A rubber lip seal in a small gear unit needs a stiff ring bonded to its front, so that it stays put in a turning 31.2 H8 bore while the lip drags with up to 0.02 N m on a fixed neck. Measured from the bore's floor, the rubber body fills the first 1 mm, its lip leans inward from a root 30.6 mm across, and a fixed flange of 30 mm diameter begins at 2.3 mm. The seal is pushed in from the front, sees grease and some dust, and is made 3,000 times a year.

Rubber alone would creep round in a smooth bore, so a press fit has to do the holding. The ring is S235, turned from tube in one chucking and phosphated as a ground for the bonding agent.

It is 31.28 mm outside, 0.08 mm over its seat, and 30.6 mm inside, level with the lip's root. In a rigid bore that squeeze would mean 0.08 / 31.2 x 206,000 = 530 MPa, so the 0.34 mm wall yields as it goes in. It still presses with about 235 x 0.34 / 15.6 = 5 MPa, enough to hold about 1 N m by friction. A case that has been pulled out is not used again.

The width of 1.2 mm ends 0.1 mm short of the fixed flange. At the rubber's end the outside tapers by 0.15 mm over 0.3 mm, which leads the case into the bore.

The part in build123d (millimetres):

```python
"""Seal case. z = 0 is its end against the rubber, 1 mm from the bore's floor, and z runs toward the front."""

from build123d import *

EDGE = 0.15
LEAD_IN = 0.3
SEAL_SEAT_D = 31.2  # H8
CASE_PRESS = 0.08  # as for metal-cased seals to ISO 6194
CASE_D, CASE_BORE, CASE_W = SEAL_SEAT_D + CASE_PRESS, 30.6, 1.2


def turned(*corners, fillets=None):
    """Half the section of a turned piece, from corners (diameter, z) or (diameter, z, chamfer); fillets maps corners to radii."""
    with BuildSketch(Plane.XZ) as section:
        with BuildLine():
            Polyline(*[(d / 2, z) for d, z, *_ in corners], close=True)
        make_face()
        for d, z, size in (corner for corner in corners if len(corner) == 3):
            chamfer(section.vertices().sort_by_distance((d / 2, z, 0))[0], size)
        for (d, z), radius in (fillets or {}).items():
            fillet(section.vertices().sort_by_distance((d / 2, z, 0))[0], radius)
    return section.sketch


with BuildPart() as case:
    revolve(turned(
        (CASE_BORE, 0), (CASE_D - 2 * EDGE, 0), (CASE_D, LEAD_IN), (CASE_D, CASE_W), (CASE_BORE, CASE_W)), Axis.Z)

result = case.part
```
